Two thin side plates form the track frame of a small indoor robot. This part ties them together between the drive wheel and the road wheel.
- Holds the plates' inner faces 38 mm apart.
- Each plate is 2 mm thick and has a reamed 6 mm hole on the part's axis. The part must line up the two plates through these holes.
- An M4 × 10 screw with a 0.8 mm washer, 9 mm across, comes from outside at each end and must clamp the plate.
- Side load from a skidding turn: up to 80 N along the axis.
- Dry, dusty rooms.
- 600 a year.

It has to set a distance, line up two holes and take a screw at each end, and one turned bar of 6061-T6 does all three. The body is 10 mm across and 38 mm long between its shoulders.

A 5.94 mm spigot at each end enters the reamed hole with 0.06 mm of play. It is 1.8 mm long, 0.2 mm less than the plate's thickness, so the washer presses on the plate and not on the spigot. Around the M4 thread the spigot keeps a wall of (5.94 − 4) / 2 = 0.97 mm.

The screw reaches 10 − 0.8 − 0.2 = 9 mm into the part, over twice its diameter, which suits a thread in aluminium. The thread is 11 mm deep, so the screw never bottoms. At 80 N the body carries about 1 MPa. Edges are chamfered 0.3 mm.

CAD program (FreeCAD, mm):

```python
"""Plate spacer."""

import FreeCAD as App
import Part
from FreeCAD import Vector

TRACK_W = 42
PLATE_T = 2
PLATE_GAP = TRACK_W - 2 * PLATE_T
SPIGOT_L = 1.8
PLATE_SPACER_D = 10
END_THREAD = 11
END_PILOT = 13.5
PILLAR_SEAT, PILLAR_PLAY, PILLAR_EDGE = 6, 0.06, 0.3  # reamed holes in both plates for the spigots
UP = Vector(0, 0, 1)
DOWN = Vector(0, 0, -1)


def rims(piece):
    """The circular edges on a piece's two end faces."""
    return [e for e in piece.Edges if isinstance(e.Curve, Part.Circle)]


diameter = PLATE_SPACER_D
length = PLATE_GAP
spigot = SPIGOT_L

edge = PILLAR_EDGE
pillar = Part.makeCylinder(diameter / 2, length, Vector(0, 0, spigot))
pillar = pillar.makeChamfer(edge, rims(pillar))
core = Part.makeCylinder((PILLAR_SEAT - PILLAR_PLAY) / 2, length + 2 * spigot)
core = core.makeChamfer(edge, rims(core))
part = pillar.fuse(core).removeSplitter()

for end, inward in ((Vector(0, 0, length + 2 * spigot), DOWN), (Vector(0, 0, 0), UP)):
    part = part.cut(Part.makeCylinder(4 / 2, END_THREAD, end, inward))
    part = part.cut(Part.makeCylinder(3.3 / 2, END_PILOT, end, inward))

result = part.removeSplitter()
Part.show(result)
```
